In a small greased gearbox this cluster gear turns on a fixed 2 mm steel pin, between a boss that ends at height 10.5 above the case floor and a post that begins at 21.7. A nylon pinion of 9 teeth, module 0.5, profile shift +0.4, drives it from an axis 11.5 mm away, at heights 10 to 15; it drives a nylon wheel of 24 teeth, module 0.8, shift −0.4, 12.8 mm to the other side, at heights 15.5 to 21, below which a fixed boss 5.3 mm across stands on the wheel's axis. The stage ratios are 37:9 and 24:8, it turns at about 210 rpm and passes up to 0.05 N m, or 0.09 N m if the motor stalls, and 20,000 are made a year.

Both neighbours are nylon, so this gear is acetal, which runs well against it. Wheel and pinion are one moulding, with the wheel's teeth in one half of the mould and the pinion's in the other.

The ratios give 37 teeth of module 0.5 and 8 of module 0.8. Shifts of −0.4 and +0.4 keep the centre distances and thicken the small pinion's roots. The wheel is 19.1 mm across its tips, which leaves about 0.6 mm to the fixed boss.

At 0.05 N m the pinion's teeth carry 0.05 / 0.0032 = 15.6 N. Over 5.5 mm of shared width, with a form factor of about 0.25, that is 14 MPa, and about 26 MPa at stall.

The wheel is 3.5 mm wide and recessed from below to a 1.5 mm web, so that no thick disc sinks as it cools. The recess also hides the gate, clear of the thrust faces. The bore is 2.2 mm.

The model, in CadQuery:

```python
"""Third gear."""

import math
import cadquery as cq

DRAFT = 1.0
PIN_DRAFT = 0.6
STAGES = [(0.5, 8, 35, 0.4, 3.5, 6), (0.5, 14, 33, 0.25, 7, 10), (0.5, 9, 37, 0.4, 11, 14.5), (0.8, 8, 24, 0.4, 15.5, 21)]
BACKLASH, GEAR_WEB = 0.14, 1.5
PIN_D = 2
RUN = 0.2


def tan(degrees):
    return math.tan(math.radians(degrees))


def polar(radius, degrees):
    return radius * math.cos(math.radians(degrees)), radius * math.sin(math.radians(degrees))


def peg(d, root, tip, draft=DRAFT):
    """A round boss or cored hole from height root to tip, d across at its tip."""
    height = abs(tip - root)
    return cq.Solid.makeCone(d / 2 + height * tan(draft), d / 2, height, cq.Vector(0, 0, root), cq.Vector(0, 0, tip - root))


def teeth(module, count, shift, z0, z1):
    """Involute teeth of 20 degrees from height z0 to z1, one of them on +x."""
    pitch = module * count / 2
    base, root = pitch * math.cos(math.radians(20)), pitch + (shift - 1.25) * module
    tip = pitch + module * (1 + shift - 0.15 * (count < 12))

    def half_angle(r):
        rolled = math.acos(min(base / r, 1))
        return math.degrees((math.pi / 2 + 2 * shift * tan(20) - BACKLASH) / count + tan(20) - math.radians(20) - math.tan(rolled) + rolled)

    low = max(base, root)
    middle = (low + tip) / 2
    outline = cq.Workplane("XY", origin=(0, 0, z0)).moveTo(*polar(root, -half_angle(root)))
    for k in range(count):
        def flank(r, way):
            return polar(r, 360 * k / count + way * half_angle(r))
        if low > root:
            outline = outline.lineTo(*flank(low, -1))
        outline = (
            outline.threePointArc(flank(middle, -1), flank(tip, -1))
            .lineTo(*flank(tip, 1))
            .threePointArc(flank(middle, 1), flank(low, 1))
        )
        if low > root:
            outline = outline.lineTo(*flank(root, 1))
        if k < count - 1:
            outline = outline.lineTo(*polar(root, 360 * (k + 1) / count - half_angle(root)))
    return outline.close().extrude(z1 - z0)


def wheel(stage):
    """A wheel shows a gap to the pinion on its -x side."""
    module, _, count, shift, z0, z1 = STAGES[stage]
    return teeth(module, count, -shift, z0, z1).rotate((0, 0, 0), (0, 0, 1), 180 + 180 / count)


def cluster_ends(stage):
    return STAGES[stage][4] - 0.3, STAGES[stage + 1][5] + 0.5


stage = 2

module, count, _, shift, _, _ = STAGES[stage + 1]
(low, high), web = cluster_ends(stage), STAGES[stage][5] - GEAR_WEB
bore = cq.Workplane("XY", origin=(0, 0, low)).circle((PIN_D + RUN) / 2).extrude(high - low)

result = (
    wheel(stage)
    .union(teeth(module, count, shift, STAGES[stage][5], high))
    .cut(peg(STAGES[stage][0] * (STAGES[stage][2] - 9), low, web, 3))
    .union(peg(4.2, web, low, PIN_DRAFT))
    .cut(bore)
)
```
